- Sets how far a press die closes: four of these stand at the corners between the upper and lower shoes.
- Datum: die centre, x along the feed. Block centres at (±826, ±234).
- Distance between the shoes when closed: 123.8 mm, equal at all four.
- Room at each corner: x from 800 to 850 mm, y from 215 to 250 mm.
- The block is fixed to the upper shoe through two 11 mm holes, 22 mm apart along x, and lands on bare mild steel.
- Load: light contact in normal running; allow 100 kN on each for a setting error.
- It must be possible to shorten the blocks when the die is reground.
- Needed: 40 a year.

The block is a plain column whose only critical size is its height. C45 is strong enough and can be ground again when the die loses height. The blocks are milled, tumbled to take off burrs, and ground together as a set of four, which makes them equal.

A section of 44 x 32 mm fills most of the corner but keeps clear of the plates inside it. With 1 mm chamfers round the ends, the contact face is 42 x 30 mm. A setting error of 100 kN gives 100,000 / 1,260 = 79 MPa, which the mild steel shoe can also bear. The block then shortens by about 0.04 mm.

The height is 123.8 mm. Two M10 threads, 26 mm deep, lie in the upper end, so the landing face has no holes and can be ground without touching the threads.

The model, in build123d:

```python
"""Stop block, upright as in the press: the origin is the middle of its landing face, not the die centre, and x runs along the feed."""

from build123d import *

STRIP_T = 0.8
TRAVEL = 6
RESERVE = 2  # left behind the strippers at the bottom of the stroke
EDGE = 1
BASE_T = 25
PARALLEL_H = 100
SHOE_T = 50
DIE_BACK_T, DIE_T = 20, 25
STRIPPER_T, STRIPPER_BACK_T, HOLDER_T, PUNCH_BACK_T = 18, 18, 20, 20
SHOE_Z = BASE_T + PARALLEL_H
DIE_BACK_Z = SHOE_Z + SHOE_T
DIE_Z = DIE_BACK_Z + DIE_BACK_T
FACE_Z = DIE_Z + DIE_T
GAP_Z = STRIPPER_T + STRIPPER_BACK_T
HOLDER_Z = GAP_Z + TRAVEL + RESERVE
PUNCH_BACK_Z = HOLDER_Z + HOLDER_T
UPPER_SHOE_Z = PUNCH_BACK_Z + PUNCH_BACK_T
UPPER_H = UPPER_SHOE_Z + SHOE_T
SHUT_HEIGHT = FACE_Z + STRIP_T + UPPER_H - TRAVEL  # the stop blocks then stand on the lower shoe
STOP_L, STOP_W, STOP_H = 44, 32, SHUT_HEIGHT - SHOE_T - DIE_BACK_Z
THREAD = {4: 0.7, 6: 1, 8: 1.25, 10: 1.5, 12: 1.75, 16: 2, 24: 3}
TAP_DEPTH = 26


def rows(xs, *ys):
    """Places at each x, at each y on both sides of the x axis."""
    return [(x, side * y) for x in xs for y in ys for side in ((-1, 1) if y else (1,))]


STOP_THREADS = rows((-11, 11), 0)
UPRIGHT = (Align.CENTER, Align.CENTER, Align.MIN)


def tapped(mouths, d, depth):
    """Blind threads, drilled three pitches deeper; each mouth's z axis points out of the metal."""
    with Locations(mouths):
        CounterBoreHole((d - THREAD[d]) / 2, d / 2, depth, depth + 3 * THREAD[d])


def slab(length, width, thickness):
    with BuildPart(mode=Mode.PRIVATE) as plate:
        Box(length, width, thickness, align=UPRIGHT)
        chamfer(plate.edges().filter_by(Plane.XY), EDGE)
    return plate.part


with BuildPart() as block:
    add(slab(STOP_L, STOP_W, STOP_H))
    tapped([Pos(x, y, STOP_H) for x, y in STOP_THREADS], 10, TAP_DEPTH)

result = block.part
```
